Design the floor of a wine cooler's machine bay. It closes the cabinet below and carries the machinery. Coordinates are from the cabinet's centre line and front face.

- Cabinet 597 wide, 529 deep. Side flanges lie 6 above the floor; pan and screw heads go beneath them.
- 3.5 mm screws into the sides: ±287 at 120, 230, 340, 385, 500.
- M5 screws into front foot bars: ±274.5 at 50 and 90. The bars and their posts start at ±252.5.
- Rear M8 feet with DIN 929 weld nuts: ±270 at 510. Loaded cooler 111 kg.
- Compressor, 4.6 kg, on M6 studs: −5 and 165, at 390 and 460.
- 3.5 mm screws: baffle −38 at 40, 200, 345; condenser −150 and −86 at 387 and 483; board plate 140, 200, 260 at 481.
- Four M4 earth studs: 140 to 194 at 498.
- Rear cover: three screws at height 15, x −200, −90, 20. Cord grip (14 hole, 12.6 flats) at 228, height 19.
- 20,000 a year.

Nearly everything here is a hole in one plane, so the pan is a single blank of galvanised DX51D, pierced in the press and folded twice. At 1.5 mm it holds weld nuts and clinched M4 studs; M6 ones are usually rated from 1.6 mm, so their hold has to be tested. With 2.9 mm screw heads it takes 4.4 of the 6 mm below the side flanges.

The rear feet may each see half the load, about 540 N, if the floor is uneven. They stand only 28.5 mm from the cabinet's sides, so the sheet has little lever to bend over.

The front lip rises to height 18 and is 500 wide, so it ends short of the foot bars. The rear lip runs the full width to height 21 and takes the cover's screws in 2.7 mm pilot holes. The cord hole reaches height 25, above that lip, so a 36 mm wide tab rises to 33 round it. The flats stop the grip from turning.

The part in OpenSCAD (millimetres):

```openscad
// Base pan.

$fn = 96;

HALF = 298.5;
DEPTH = 529;
SKIRT = 6;
SHEET = 0.5;
POST_X = 274.5;
POST_SCREWS = [50, 90];
REAR_POST_SCREWS = [385, 500];
TUBE_PITCH = 32;
FIN_T = 0.2;
FIN_PITCH = 3;
COIL_X = -118;
COIL_Y = 378;
FINS = 39;
COIL_L = (FINS - 1) * FIN_PITCH + FIN_T;
COMPRESSOR = [80, 425];
MOUNTS = [for (x = [-85, 85], y = [-35, 35]) [x, y]];
PAN_T = 1.5;
PAN_WALL = 21;
NUT_HOLE = 10.5;  // DIN 929 M8 nuts centre in this hole
FEET = [for (s = [-1, 1]) [s * 270, 510]];  // M8
POST_FIXINGS = [for (s = [-1, 1], y = POST_SCREWS) [s * POST_X, y]];
NUT_HOLES = [-110, 0, 110];
SILL = [287, 230];
REAR_X = -90;
PAN_SCREWS = [
    for (s = [-1, 1], y = concat([for (h = NUT_HOLES) SILL[1] + h], REAR_POST_SCREWS))
        [s * SILL[0], y]
];
REAR_SCREWS = [for (x = NUT_HOLES) [REAR_X + x, 15]];
BAFFLE_SCREWS = [for (y = [40, 200, 345]) [-38, y]];
COIL_SCREWS = [
    for (x = [-TUBE_PITCH, TUBE_PITCH], y = [COIL_Y + 9, COIL_Y + COIL_L - 9])
        [COIL_X + x, y]
];
BOARD_AT = [200, 488, 91];
PLATE_SCREWS = [for (x = [-60, 0, 60]) [BOARD_AT[0] + x, BOARD_AT[1] - 7]];
CORD = [228, 19];
CORD_HOLE = [14, 12.6];  // the strain relief's hole and its flats
EARTH_STUDS = [for (k = [0:3]) [194 - 18 * k, 498]];
PILOT = 2.7;  // for 3.5 tapping screws
CLEAR = 3.8;

low = SKIRT - PAN_T;
rear = DEPTH - SHEET;
bend = 2 * PAN_T;  // outer bend radius
eps = 0.01;

// Points of a quarter arc about c, from angle a to angle b
function arc(c, r, a, b, n = 24) =
    [for (i = [0:n]) let (t = a + (b - a) * i / n) c + r * [cos(t), sin(t)]];

// Extrudes a profile drawn in y and z to both sides of x = 0
module along_x(half) {
    rotate([90, 0, 90])
        linear_extrude(2 * half, center = true)
            children();
}

module floor_and_rear_wall() {
    c = [rear - bend, low + bend];
    along_x(HALF - 1)
        polygon(concat(
            [[8, low]],
            arc(c, bend, -90, 0),
            [[rear, PAN_WALL], [rear - PAN_T, PAN_WALL]],
            arc(c, bend - PAN_T, 0, -90),
            [[8, SKIRT]]
        ));
}

module front_lip() {
    c = [2 + bend, low + bend];
    along_x(250)
        polygon(concat(
            [[2, 18]],
            arc(c, bend, 180, 270),
            [[20, low], [20, SKIRT]],
            arc(c, bend - PAN_T, 270, 180),
            [[2 + PAN_T, 18]]
        ));
}

// Tab around the cord's strain relief
module tab() {
    translate([CORD[0] - 18, rear - PAN_T, PAN_WALL - eps])
        cube([36, PAN_T, CORD[1] + 14 - PAN_WALL + eps]);
}

module floor_holes() {
    for (hole = [
        [NUT_HOLE, FEET],
        [CLEAR, concat(PAN_SCREWS, BAFFLE_SCREWS, COIL_SCREWS, PLATE_SCREWS)],
        [4, EARTH_STUDS],
        [5.5, POST_FIXINGS],
        [6, [for (m = MOUNTS) COMPRESSOR + m]]
    ])
        for (p = hole[1])
            translate([p[0], p[1], low - eps])
                cylinder(d = hole[0], h = PAN_T + 2 * eps);
}

module rear_wall_holes() {
    for (p = REAR_SCREWS)
        translate([p[0], DEPTH, p[1]])
            rotate([90, 0, 0])
                cylinder(d = PILOT, h = 3);

    translate([CORD[0], DEPTH, CORD[1]])
        rotate([90, 0, 0])
            linear_extrude(3)
                intersection() {
                    circle(d = CORD_HOLE[0]);
                    square([2 * CORD_HOLE[0], CORD_HOLE[1]], center = true);
                }
}

difference() {
    union() {
        floor_and_rear_wall();
        front_lip();
        tab();
    }
    floor_holes();
    rear_wall_holes();
}
```
